Two bevel gears sit back to back inside a painting robot's wrist and must turn as one. Design the sleeve that joins them. Paint hoses, a bundle of 28 mm, run through its middle, and the gears' own bores are 40 mm.

Along the sleeve's axis, from the crossing point of the first gear pair:

- a bearing 60 × 76 × 8 lies from 42 to 50 mm;
- a ball bearing 60 × 78 × 10 lies from 58 to 68 mm; both are tight on the sleeve;
- between them the housing's bore is 69 mm;
- each gear has a 60 mm recess that fits over the sleeve's end, with its floor at 38 mm and at 72 mm. Each gear clamps the bearing beside it through a shim.

Each gear has six M3 screws and two 4 mm spring pins on a 50 mm circle, the pins midway between screws and in line at both ends. Peak torque is 65 N m in both directions. It runs in grease. The yearly number is 200.

A short tube does all of this. It is 60 mm outside, for both bearings and both gear recesses, and 40 mm inside, level with the gears' bores, so the hoses meet no step there.

A shoulder of 66 mm fills the 8 mm between the bearings and sets their distance. It clears the housing by 1.5 mm a side. The ends stop 0.2 mm short of the gears' recesses, so each gear's clamping force goes into its bearing.

The 10 mm wall puts the 50 mm screw circle in its middle, with 3.5 mm of steel on either side of an M3 thread. The pins take the torque: 65 / 0.025 = 2.6 kN, or 1.3 kN each.

C45 tube is turned, drilled at both ends and ground on the two journals, which need an interference of about 0.014 mm. Blackening is enough in grease.

CAD program (CadQuery, mm):

```python
"""Idler sleeve."""

import math
import cadquery as cq

WRIST_LINK = 110  # along the sleeve's axis, between the crossing points of the two gear pairs
PRESS = 0.014
SHIM = 0.5
LEAD = 0.5  # lead-in chamfer
PITCH = {3: 0.5, 4: 0.7, 5: 0.8, 6: 1, 8: 1.25, 10: 1.5, 12: 1.75, 16: 2}
TAP_DRILL = {3: 2.5, 4: 3.3, 5: 4.2, 6: 5, 8: 6.8, 10: 8.5, 12: 10.2, 16: 14}
DRILL_POINT = 140


class Ring:
    """A bearing or a lip seal."""

    def __init__(self, bore, outside, width):
        self.bore = bore
        self.outside = outside
        self.width = width


INNER_BEARING = Ring(60, 76, 8)
IDLER_STEADY = Ring(60, 78, 10)
INNER_SEAT = 42
GEAR_PILOT, CLAMP_GAP = 3.5, 0.2  # a wrist gear's pilot; a sleeve ends so far short of the gear that clamps its bearing
BEVEL_PIN = (4, 12)
PIN_DEPTH = 6
WRIST_BORE = 40
INNER_BEVEL_CIRCLE = 50


def drilled(d, depth):
    """A drilled hole with its point, going down from the origin."""
    point = d / 2 / math.tan(math.radians(DRILL_POINT / 2))
    return (
        cq.Workplane("XZ")
        .polyline([(0, 0.5), (d / 2, 0.5), (d / 2, -depth), (0, -depth - point)])
        .close()
        .revolve(360, (0, 0), (0, 1))
    )


def tapped(size, thread):
    pitch, r = PITCH[size], TAP_DRILL[size] / 2
    depth = thread + 2.5 * pitch
    point = r / math.tan(math.radians(DRILL_POINT / 2))
    return (
        cq.Workplane("XZ")
        .polyline([(0, 0.5), (size / 2, 0.5), (size / 2, -thread), (r, -thread), (r, -depth), (0, -depth - point)])
        .close()
        .revolve(360, (0, 0), (0, 1))
    )


INNER_END = INNER_SEAT + INNER_BEARING.width
INNER_TIP = INNER_SEAT - SHIM - GEAR_PILOT + CLAMP_GAP
IDLER_END, IDLER_STEADY_AT = WRIST_LINK - INNER_TIP, WRIST_LINK - INNER_SEAT - IDLER_STEADY.width

# both bearings have the same bore, so one journal runs from end to end
journal = (
    cq.Workplane("XY", origin=(0, 0, INNER_TIP))
    .circle((INNER_BEARING.bore + PRESS) / 2)
    .extrude(IDLER_END - INNER_TIP)
    .faces("<Z or >Z")
    .edges()
    .chamfer(LEAD)
)
collar = cq.Workplane("XY", origin=(0, 0, INNER_END)).circle(33).extrude(IDLER_STEADY_AT - INNER_END)
sleeve = journal.union(collar).faces(">Z").workplane(origin=(0, 0, IDLER_END)).hole(WRIST_BORE)

# in each end: threads that hold the gear on, and holes for the spring pins that take its torque
screw_hole = tapped(3, 8).val()
pin_hole = drilled(BEVEL_PIN[0], PIN_DEPTH + 1).val()
for z, normal in ((INNER_TIP, (0, 0, -1)), (IDLER_END, (0, 0, 1))):
    end = cq.Plane(origin=(0, 0, z), xDir=(1, 0, 0), normal=normal)
    screws = (
        cq.Workplane(end)
        .polarArray(INNER_BEVEL_CIRCLE / 2, 0, 360, 6)
        .eachpoint(lambda loc: screw_hole.moved(loc), True)
    )
    pins = (
        cq.Workplane(end)
        .polarArray(INNER_BEVEL_CIRCLE / 2, 90, 360, 2)
        .eachpoint(lambda loc: pin_hole.moved(loc), True)
    )
    sleeve = sleeve.cut(screws).cut(pins)

result = sleeve
```
